We need a diagonal that stops the side frame of an underwater vehicle from racking. Two a year.

Take the corner between the aft post's front face and the top rail's underside as zero. An upper gusset fills that corner, 76 mm forward and 92 mm down. A lower gusset has its square corner 608 mm forward and 808 mm down, and runs 76 mm aft and 92 mm up. Both are 6 mm plates of 5052 aluminium in one vertical plane. The corners that face each other are cut off by 36 x 36 mm.

If the 1,300 kg vehicle is stopped at 1 g against the ship, this member sees about 5 kN along its length, in either direction. It lives in sea water down to 200 m, so it must not trap air or water.

The load runs along the member, so a tube is the natural section. I take 25 x 3 mm in 5052, the gussets' own alloy, which welds to them without heat treatment. Sawn to 890 mm, it buckles at about π² x 70,000 x 12,800 / 890² = 11 kN, twice the load.

Each end is slotted to straddle its gusset. The load then enters on the plate's centre plane, and the welds lie on both faces. The 6.2 mm slot leaves 0.1 mm a side on the 6 mm plate. The section left beside it is about 170 mm², so 5 kN gives 29 MPa, low enough for welded metal.

The slots are 56 mm deep, while the gussets enter only about 35 mm. The rest stays open, so the tube floods and drains without drilled holes. Saw cuts and slots are all the work there is, and no end has to be coped to a round post.

The part in build123d (millimetres):

```python
"""Aft brace. It lies along x from the middle of its upper end, with the gussets' plane at y = 0.

In the frame that end is 30 mm forward and 52 mm down from the corner of post and rail, and x points forward and 52 degrees down.
"""

from build123d import *

BRACE_D, BRACE_WALL, BRACE_SLOT, BRACE_SLOT_W = 25, 3, 56, 6.2
AFT_BRACE_L = 890
length = AFT_BRACE_L

with BuildPart() as tube:
    with BuildSketch(Plane.YZ):
        Circle(BRACE_D / 2)
        Circle(BRACE_D / 2 - BRACE_WALL, mode=Mode.SUBTRACT)
    extrude(amount=length)
    with BuildSketch():
        with Locations((0, 0), (length, 0)):
            SlotOverall(2 * BRACE_SLOT, BRACE_SLOT_W)
    extrude(amount=BRACE_D, both=True, mode=Mode.SUBTRACT)

result = tube.part
```
